A surveying telescope has a sensor unit on its back that looks forward; this cover closes it in. Origin: where the sight line crosses the tilting axis. x runs along that axis, -y forward, z up.

- It closes a flat face of 72 x 104 mm at z = 30.5, with M2.5 threads at (±31.6, ±47.6).
- Between them goes a foam gasket, 3 mm wide along the edge and 1.5 mm thick, to be squeezed to 1 mm.
- The sensors fill x ±22, y -46 to -19, up to z = 63; their foot and its screws reach x ±29, y -41 to -23, up to z = 37. A camera behind them fills x ±8, y -22 to -6, up to z = 38.
- A filter pane, 44.5 x 24 x 1 mm, stands in front of them, centred on x = 0, z = 51.3, sealed in with silicone.
- A sight goes on top. Two 2.2 mm thread-forming screws hold it at x = 8.5, y = ±6, and its top is 12 mm above its seat.
- The telescope turns over between walls 74 mm apart and under a bar 94 mm from the axis.
- Sun, jets of water. 2,000 a year.

A closed box with a window, wanted 2,000 times a year in the sun, is a moulding in ASA. Walls are 2 mm. The top lies at z = 69, which clears the sensors by 4 mm inside. The farthest corner is about 84 mm from the axis, well under the bar.

In plan the box is a cross, 55 x 102 mm over 70 x 87 mm. That leaves the flange's four corners open, so a straight driver reaches the screws. Bosses under those screws stand directly on the metal, while the rim beside them is cut back by 1 mm. The gasket is therefore squeezed by a third, however hard the screws are pulled. The screws themselves pass inside the gasket, and their holes open into the box. Dry, they would let the jets in, so each gets soft sealant under its head.

The front wall leans by its 2.5° draft, and the window is square to it. A rebate 1 mm deep takes the pane flush, on a 1.6 mm ledge, with 0.3 mm all round for silicone. It lies across the mould's opening direction, so a slide forms it. Two short bosses under the top take the sight's screws.

The part in build123d (millimetres):

```python
"""Upper cap."""

import math
from functools import cache
from build123d import *

SIDES = (1, -1)


def tan(degrees):
    return math.tan(math.radians(degrees))


def polar(radius, degrees):
    return radius * math.cos(math.radians(degrees)), radius * math.sin(math.radians(degrees))


def corners(x, y):
    return [(a * x, b * y) for a in SIDES for b in SIDES]


DRAFT = 1  # on castings and mouldings
CLEAR = {1.6: 1.8, 2: 2.4, 2.2: 2.6, 2.5: 2.9, 2.9: 3.3, 3: 3.4}  # clearance holes
COUNTERBORE = 5.3  # for M2.5 cap screws, DIN 974
PILOT = {2.2: 1.8, 2.9: 2.3}  # for thread-forming screws in plastic
SEAM = 1
BODY = (72, 104, 61)
BODY_X, BODY_Y, BODY_Z = (size / 2 for size in BODY)
CAP_SCREWS = corners(31.6, 47.6)
CAP_FLANGE, CAP_TOP_Z, CAP_DRAFT = 5, 69, 2.5
CAP_GASKET = [(*BODY[:2], 2.5), (BODY[0] - 6, BODY[1] - 6, 1)]
CAP_NOSE, CAP_CHEEKS = (55, 102), (70, 87)  # the two blocks of a cap's cross-shaped plan
WINDOW, WINDOW_Z = (44.5, 24), 51.3
SIGHT_SCREWS = [(8.5, -6), (8.5, 6)]
ADD = Mode.ADD
CUT = Mode.SUBTRACT
RIGHT = (1, 0, 0)
BACK = (0, 1, 0)
UP = (0, 0, 1)
DOWN = (0, 0, -1)


def on(z, points):
    return [(x, y, z) for x, y in points]


def facing(at, way):
    """The plane through a point whose normal is way; its x runs along X, or along Y if way does."""
    return Plane(at, x_dir=BACK if abs(way[0]) > 0.999 else RIGHT, z_dir=way) if abs(way[0]) in (0, 1) else Plane(at, x_dir=DOWN, z_dir=way)


def rod(d, length, at=(0, 0, 0), way=UP, mode=ADD, draft=0):
    """A round boss or hole from a point, or from each of a list of points; with draft it narrows along the way."""
    foot = (Align.CENTER, Align.CENTER, Align.MIN)
    with Locations(*[facing(p, way).location for p in (at if isinstance(at, list) else [at])]):
        if draft:
            Cone(d / 2, d / 2 - length * tan(draft), length, align=foot, mode=mode)
        else:
            Cylinder(d / 2, length, align=foot, mode=mode)


def pad(width, height, radius, length, at=(0, 0, 0), way=UP, mode=ADD, draft=0):
    """A rectangular pad or pocket with round corners, placed like a rod."""
    with BuildSketch(facing((0, 0, 0), way)) as outline:
        RectangleRounded(width, height, radius) if radius else Rectangle(width, height)
    solid = extrude(outline.sketch, amount=length, taper=draft, mode=Mode.PRIVATE)
    add([Pos(p) * solid for p in (at if isinstance(at, list) else [at])], mode=mode)


def flat_gasket(outside, inside, thickness):
    """A flat frame, here the room that is cut for the gasket; outside and inside are (width, height, radius)."""
    pad(*outside, thickness)
    pad(*inside, thickness, mode=CUT)


@cache
def cap_body(inset):
    shoulder = BODY_Z + CAP_FLANGE - inset
    with BuildPart() as body:
        for width, length in (CAP_NOSE, CAP_CHEEKS):
            with BuildPart(mode=Mode.PRIVATE) as tier:
                drop = 0.3 * (width > CAP_NOSE[0])
                pad(width - 2 * inset + 0.4, length - 2 * inset + 0.4, 4 - inset, CAP_TOP_Z - BODY_Z - inset - drop, (0, 0, BODY_Z), draft=CAP_DRAFT)
                fillet(tier.edges().group_by(Axis.Z)[-1], 3.2 - inset)
            add(tier.part)
        pad(BODY[0] - 2 * inset, BODY[1] - 2 * inset, 2.5 - inset, shoulder - BODY_Z, (0, 0, BODY_Z), draft=DRAFT)
    return body.part


def cap_seam():
    """The gasket's room; inside it the screws' bosses stand on the body."""
    width, length, radius = CAP_GASKET[1]
    with BuildPart() as seam:
        flat_gasket((2 * width, 2 * length, 0), (width - 0.2, length - 0.2, radius), SEAM)
    return Pos(0, 0, BODY_Z) * seam.part


def cap_shell():
    add(cap_body(0))
    add(cap_body(2), mode=CUT)
    rod(COUNTERBORE + 2.6, CAP_FLANGE - 1, on(BODY_Z, CAP_SCREWS))
    add(cap_seam(), mode=CUT)
    rod(COUNTERBORE, 2.5, on(BODY_Z + CAP_FLANGE, CAP_SCREWS), DOWN, CUT)
    rod(CLEAR[2.5], CAP_FLANGE, on(BODY_Z, CAP_SCREWS), mode=CUT)
    rod(5, 6, on(CAP_TOP_Z - 1, SIGHT_SCREWS), DOWN, draft=DRAFT)
    rod(PILOT[2.2] + 0.08, 5.8, on(CAP_TOP_Z, SIGHT_SCREWS), DOWN, CUT, 0.5)


def window_plane():
    return Location(Plane((0, -CAP_NOSE[1] / 2 - 0.2 + (WINDOW_Z - BODY_Z) * tan(CAP_DRAFT), WINDOW_Z), x_dir=RIGHT, z_dir=(0, *polar(1, 180 - CAP_DRAFT))))


def window_opening():
    with BuildPart() as opening:
        pad(WINDOW[0] + 0.6, WINDOW[1] + 0.6, 1.8, 20, (0, 0, -1))  # with room for the silicone round the pane
        pad(WINDOW[0] - 2.6, WINDOW[1] - 2.6, 1, 2, way=DOWN)
    return window_plane() * opening.part


with BuildPart() as cap:
    cap_shell()
    add(window_opening(), mode=CUT)

result = cap.part
```
